Inside a sensor glove, the middle finger must not stray into the channel above it, where a 1 mm lead runs. Design the channel's floor between knuckle and middle joint. Quantity: 3,000 a year.

Measure forward from the knuckle line and up from the finger sleeve's centreline. The knuckle line crosses the finger 12 degrees off square, further forward on the thumb side; lengths are taken at the middle of the finger.

- At 0 mm the hand's liner arrives from behind, its upper face 7.7 mm up. It is 12.4 mm wide there, between its notches round the webs of the fingers.
- The middle joint is at 31 mm. At 34 mm a tubular finger liner begins; the underside of its top is about 5.6 mm up.
- At both places the sleeve is about 18 mm wide inside at that height. Its sides are stretch cloth. So is its back, whose underside is about 10.9 mm up.

The finger enters from behind, below the floor. A sensor module 10 mm wide and 3.7 mm thick is pushed forward above it after each wash, with the hand out. The knuckle bends 90 degrees and the middle joint 100. Expect sweat and weekly washing.

The floor has to stretch over the outside of both joints as they bend, and lie on skin, so it is 0.4 mm knit that stretches lengthwise, cut flat and set to shape on a hot form.

It slopes from 8.1 mm above the centreline at the knuckle to about 5.6 mm at the front, which joins the levels of its two neighbours. Across the finger it is flat and about 18 mm wide. Both edges turn down 3 mm along the sleeve's sides, where they are sewn.

A tongue 3 mm long at each end makes the laps, and their order matters. The rear tongue lies on top of the hand's liner, and the front one goes under the tubular liner. Seen from below, each layer then passes under the next, so across the tongues an entering fingertip meets no edge that would lead it into the channel. Beside each tongue about 3.5 mm of the floor's end is not lapped. That is too narrow to let a fingertip through, but a nail or a corner of the module can catch on it. At the front these ends must be whipped to the edge of the tubular liner, which they meet. At the rear the notches leave next to nothing to sew them to, so a catch stays possible there; try it on the first gloves, with long nails and with the module pushed along either side. The tongues are 10.8 mm wide, a little more than the module that slides over them. The module runs against the upper edge of each lap and would dive under a loose one, so both laps must be sewn flat along that edge before the finger is closed.

At the knuckle the channel is drawn 2.8 mm high, 0.9 mm less than the module. With the hand out, floor and back are limp and give that much as it passes.

The model, in CadQuery:

```python
"""Middle root liner, drawn where it lies in the glove: forward is -y, up is +z, and the thumb is on +x.
The brief's zero, on the sleeve's centreline at the knuckle line, is at (7.3, -131.6, 36)."""

import math
import cadquery as cq

KNIT = 0.6  # back, palm and side strips
LINING = 0.4  # liners and pockets
LAP = 3
KNUCKLE_LINE, KNUCKLE_TURN = (0, -130, 36), -12
CROTCHES = (-5, 20)  # along that line, on either side of the finger
CROTCH_GAP, ROOT_HEIGHT, ROOT_FULL = 2, 23, 3.6
MIDDLE_SIZE, TIP_SIZE, FINGER_FULL = (21, 23), (18, 18.5), 3
LONG = 52  # the sleeve from the middle joint to the opening
MIDDLE_JOINT, SPREAD, DROOP = (8.5, -163, 33.5), 0.5, -2
HOOK_TAPE = 0.5
POD = (10, 15)
POD_HEIGHT = 3
SHELL_LID = 0.2
POD_AT = 16
TUBE_START = 3
LINER_RISE = 7.3


def across(at, spread=0, droop=0, shift=0):
    """A plane square to the finger, which looks forward and has y up."""
    turn = cq.Location((0, 0, 0), (0, 0, 1), spread) * cq.Location((0, 0, 0), (1, 0, 0), 90 + droop)
    return cq.Plane(cq.Location(at) * turn * cq.Location((shift, 0, 0)))


def rim(s, angle, inset=0):
    """A point of the section, so many degrees round from +x and so far under its face."""
    _, width, height, n = s
    cos, sin = math.cos(math.radians(angle)), math.sin(math.radians(angle))
    r = (abs(cos) ** n + abs(sin) ** n) ** (-1 / n)
    normal = cq.Vector(
        math.copysign(abs(cos) ** (n - 1), cos) / width,
        math.copysign(abs(sin) ** (n - 1), sin) / height,
    )
    return cq.Vector(r * cos * width / 2, r * sin * height / 2) - normal.normalized() * inset


def beyond(s, angle, run, inset=0):
    """The angle that lies so far further round the section."""
    step, gone = math.copysign(0.25, run), 0
    while gone < abs(run):
        gone += (rim(s, angle + step, inset) - rim(s, angle, inset)).Length
        angle += step
    return angle


def folded(points):
    """The outline of a liner whose upper face runs through these corners, from +x to -x."""
    normals = [cq.Vector(a.y - b.y, b.x - a.x).normalized() for a, b in zip(points, points[1:])]
    mitres = [(a + b) * (1 / (1 + a.dot(b))) for a, b in zip(normals[:1] + normals, normals + normals[-1:])]
    inner = [p + mitre * LINING for p, mitre in zip(points, mitres)]
    return points + inner[::-1]


# A section is its plane, width, height and fullness.
SLEEVE = across(MIDDLE_JOINT, SPREAD, DROOP)
KNUCKLES = across(KNUCKLE_LINE, KNUCKLE_TURN, shift=sum(CROTCHES) / 2)
ROOT = (KNUCKLES, CROTCHES[1] - CROTCHES[0] - CROTCH_GAP, ROOT_HEIGHT, ROOT_FULL)
ROOT_LENGTH = -SLEEVE.toLocalCoords(KNUCKLES.origin).z


def along(far):
    """The section of the straight sleeve so far from its joint."""
    width, height = (a + (b - a) * far / LONG for a, b in zip(MIDDLE_SIZE, TIP_SIZE))
    plane = cq.Plane(SLEEVE.origin + SLEEVE.zDir * far, SLEEVE.xDir, SLEEVE.zDir)
    return plane, width, height, FINGER_FULL


def finger_section(far):
    """So far past the middle joint. Behind that joint the straight sleeve eases into the line of the knuckles."""
    share = (min(far, 0) / ROOT_LENGTH) ** 2
    sizes = [
        (plane.origin, plane.xDir, plane.zDir, *shape)
        for plane, *shape in (along(far), along(-ROOT_LENGTH), ROOT)
    ]
    origin, x, z, *shape = (here + (web - straight) * share for here, straight, web in zip(*sizes))
    return cq.Plane(origin, z.cross(x).cross(z), z), *shape


def angle_at(s, inset, passed):
    """Going down the +x side of a section from its crown, the first angle at which a point has passed."""
    return next(90 - k / 10 for k in range(1200) if passed(rim(s, 90 - k / 10, inset)))


def roof(s, x, inset=KNIT):
    return rim(s, angle_at(s, inset, lambda p: p.x >= x), inset).y


def seat_level(far):
    """The seat of the sleeve's module, which lies against the back."""
    rear, front = (roof(along(POD_AT + way * POD[1] / 2), POD[0] / 2) for way in (-1, 1))
    slope = (rear - front) / POD[1]
    depth = POD_HEIGHT + SHELL_LID + 2 * HOOK_TAPE
    return (rear + front) / 2 + (POD_AT - far) * slope - depth * math.hypot(1, slope)


def liner_rib(s, height, inset=2 * KNIT):
    """The cut through a liner that lies level, with its edges turned down along the seams that hold it."""
    plane = s[0]
    angle = angle_at(s, inset, lambda p: p.y <= height)
    turned = [rim(s, beyond(s, angle, -run, inset), inset) for run in (LAP, LAP / 2)]
    right = turned + [cq.Vector(rim(s, angle, inset).x, height)]
    left = [cq.Vector(-p.x, p.y) for p in right[::-1]]
    return cq.Wire.makePolygon([plane.toWorldCoords(p) for p in folded(right + left)], close=True)


def tongue(plane, height, reach):
    """A liner's lap, which runs on from the middle of its end."""
    return (
        cq.Workplane(plane)
        .center(0, height - LINING / 2)
        .rect(POD[0] + 2 * LINING, LINING)
        .extrude(reach)
    )


# The root liner starts on the hand's liner, and ends under the tubular one.
rear, front = LINER_RISE + 2 * LINING, seat_level(TUBE_START + LAP) - LINING
sections = [finger_section((ROOT_LENGTH + TUBE_START) * k / 3 - ROOT_LENGTH) for k in range(4)]
ribs = [liner_rib(s, rear + (front - rear) * k / 3) for k, s in enumerate(sections)]

result = (
    cq.Workplane(obj=cq.Solid.makeLoft(ribs, True))
    .union(tongue(KNUCKLES, rear, -LAP))
    .union(tongue(sections[-1][0], front, LAP))
)
```
